A radiator header is built as an open trough, so that its panels can be welded in from inside. This part closes the trough afterwards.

Datum: the flange end of the header, on its axis. The trough is 4 mm steel and 1095 mm long. Its two edges lie in the plane of the axis, 110 mm apart inside and 118 mm outside. A square flange closes one end, and a cap 116 mm across the other. A threaded boss, 32 mm across, is welded on the crown 121 mm from the flange, for venting or draining. A 10 mm tie tab is welded across the crown, 1048 to 1058 mm from the flange. Upper headers also carry a lifting eye on the crown for a bank of about 360 kg.

Inside: transformer fluid at up to 83 kPa, and vacuum at filling. The finished bank is hot-dip galvanised. 600 a year.

Both long seams must be welded from outside, because the inside is shut by then. I make the cover a half pipe whose edges meet the trough's on the axis plane.

It is 4 mm mild steel, laser-cut flat and rolled to 113 mm outside. Hoop stress is only 0.083 × 56.5/4 = 1.2 MPa; the thickness matches the trough for an even weld and gives the lifting eye something to hold.

Plate rolls leave the last stretch of each edge flat, so I use that: a 146° arc ends in two straight lips about 17 mm long. They lean outward, and their square-cut edges touch inside and open outside, which forms the weld's vee without bevelling.

A 16 mm hole, 121 mm from the flange end, lets gas or fluid into the boss and lets zinc drain.

The part in CadQuery (millimetres):

```python
"""Header cover. Shuts a header with a seam along each side, clear of the panels; it has the vent or drain."""

from math import cos, radians, sin
import cadquery as cq

TANK_W = 810
HEADER_D = 114.3
HEADER_END = 1634
HEADER_SHEET = 4
HEADER_ARC = 146
HEADER_ROLL_D = 113
HEADER_EASE = (HEADER_D - HEADER_ROLL_D) / 2
STUB_L = 86
RAD_FLANGE_T = 18
VALVE_T = 30
HEADER_X = TANK_W / 2 + STUB_L + VALVE_T + RAD_FLANGE_T
VENT_X = 660
VENT_HOLE = 16


def half_pipe():
    """The rolls leave a flat lip at each edge; the lips of two halves form the vee for their weld."""
    inner, outer, long, wrap = HEADER_ROLL_D / 2 - HEADER_SHEET, HEADER_ROLL_D / 2, HEADER_END - HEADER_X, radians(HEADER_ARC / 2)
    lip = (inner * cos(wrap) + HEADER_EASE) / sin(wrap)

    def edge(side, radius, along):
        """A point on a lip, at a distance along it from the end of the arc."""
        return side * (radius * sin(wrap) + along * cos(wrap)), radius * cos(wrap) - along * sin(wrap)

    return (
        cq.Workplane("XY", origin=(0, HEADER_EASE, 0))
        .moveTo(*edge(1, inner, lip))
        .lineTo(*edge(1, outer, lip))
        .lineTo(*edge(1, outer, 0))
        .threePointArc((0, outer), edge(-1, outer, 0))
        .lineTo(*edge(-1, outer, lip))
        .lineTo(*edge(-1, inner, lip))
        .lineTo(*edge(-1, inner, 0))
        .threePointArc((0, inner), edge(1, inner, 0))
        .close()
        .extrude(long)
    )


vent = cq.Workplane("XZ", origin=(0, 0, VENT_X - HEADER_X)).circle(VENT_HOLE / 2).extrude(-HEADER_D)
cover = half_pipe().cut(vent)

result = cover
```
